At a robot's corner, on the left as one faces it, a white COB LED strip 10 mm high and 2.5 mm thick, its chips close together under one layer of phosphor, is stuck round the outside of the shell. This cover spreads its light evenly and keeps fingers and rain off; it also fits the diagonally opposite corner, so 200 are used a year. The flank is straight, 324 mm from the robot's middle line. The shell turns through 81.5 degrees on a 20 mm radius and eases into an 1,800 mm arc from 266 mm inward; on the middle line this arc stands 422 mm ahead of mid-length. Lengthwise the strip ends 298 mm ahead of mid-length; across the front it ends 207 mm from the middle line. The bumper's line runs 13.5 mm outside the flank, and the cover must stay at least 7 mm behind it.

The strip already shines as a nearly unbroken line, which a cover only 0.5 mm off it could not make of LEDs spaced apart. To soften that line into one even band, the cover is opal acrylic, which scatters light and stands sun and rain. It is laser-cut flat from 3 mm sheet and bent hot over a form. The curve runs only one way, so no mould is needed.

Its inside stands 3 mm off the shell, just clear of the 2.5 mm strip. With 3 mm of acrylic the outside is 6 mm out, which keeps it 7.5 mm behind the bumper's line on the flank.

At 30 mm high it has 10 mm above and below the strip, enough for a frame of 6 mm foam tape that holds it and closes the gap. It runs past both ends of the strip for the same reason: 8 mm on the flank and at least 7 mm in front. The front end is cut at a slant, from 172 mm at the bottom to 200 mm at the top.

The model, in CadQuery:

```python
"""Left lamp lens."""

import math
import cadquery as cq

LENGTH = 875
WIDTH = 675
HULL_W = 648
HULL_L = 844
HULL_R = 20
BOW, BOW_R = 8.5, 1800  # the ends are swept back by BOW degrees, over a radius of BOW_R
LAMP_H = 30
LAMP_T = 3
LAMP_SIDE_Y = 290
LAMP_TIP_X = 172
LAMP_SLANT = 28
LAMP_GAP = 3


def cos(angle):
    return math.cos(math.radians(angle))


def tan(angle):
    return math.tan(math.radians(angle))


def bowed(w, l, corner, sweep, radius):
    """A plan whose two ends are swept back from a large radius in the middle."""
    apex = l / 2 + radius * (1 / cos(sweep) - 1)
    side = apex - w / 2 * tan(sweep)
    points = [(0, -apex), (w / 2, -side), (w / 2, side), (0, apex), (-w / 2, side), (-w / 2, -side)]
    return (
        cq.Sketch()
        .polygon(points + points[:1])
        .vertices(">X or <X")
        .fillet(corner)
        .reset()
        .vertices(">Y or <Y")
        .fillet(radius)
        .reset()
    )


def hull(out=0):
    return bowed(HULL_W + 2 * out, HULL_L + 2 * out, HULL_R + out, BOW, BOW_R + out)


def on_bow(x, z):
    """A place on the outside of the front wall."""
    a = math.asin(x / BOW_R)
    return cq.Plane(
        origin=(x, BOW_R - HULL_L / 2 - BOW_R * math.cos(a), z),
        xDir=(math.cos(a), math.sin(a), 0),
        normal=(math.sin(a), -math.cos(a), 0),
    )


def corner_band(inside, outside, height, side_y, tip_x):
    """A band on the front right corner of the shell, about z = 0."""
    outer = cq.Workplane("XY").placeSketch(hull(outside)).extrude(height / 2, both=True)
    inner = cq.Workplane("XY").placeSketch(hull(inside)).extrude(height, both=True)
    corner = (
        cq.Workplane("XY")
        .center(tip_x + WIDTH / 2, -side_y - LENGTH / 2)
        .box(WIDTH, LENGTH, 2 * height)
    )
    return outer.cut(inner).intersect(corner)


def make_right_lamp_lens():
    band = corner_band(LAMP_GAP, LAMP_GAP + LAMP_T, LAMP_H, LAMP_SIDE_Y, LAMP_TIP_X - 10)
    tip = (
        cq.Workplane(on_bow(LAMP_TIP_X + LAMP_SLANT / 2, 0))
        .transformed(rotate=(0, 0, -math.degrees(math.atan2(LAMP_SLANT, LAMP_H))))
        .center(-40, 0)
        .box(80, 120, 40)
    )
    return band.cut(tip)


result = make_right_lamp_lens().mirror("YZ")
```
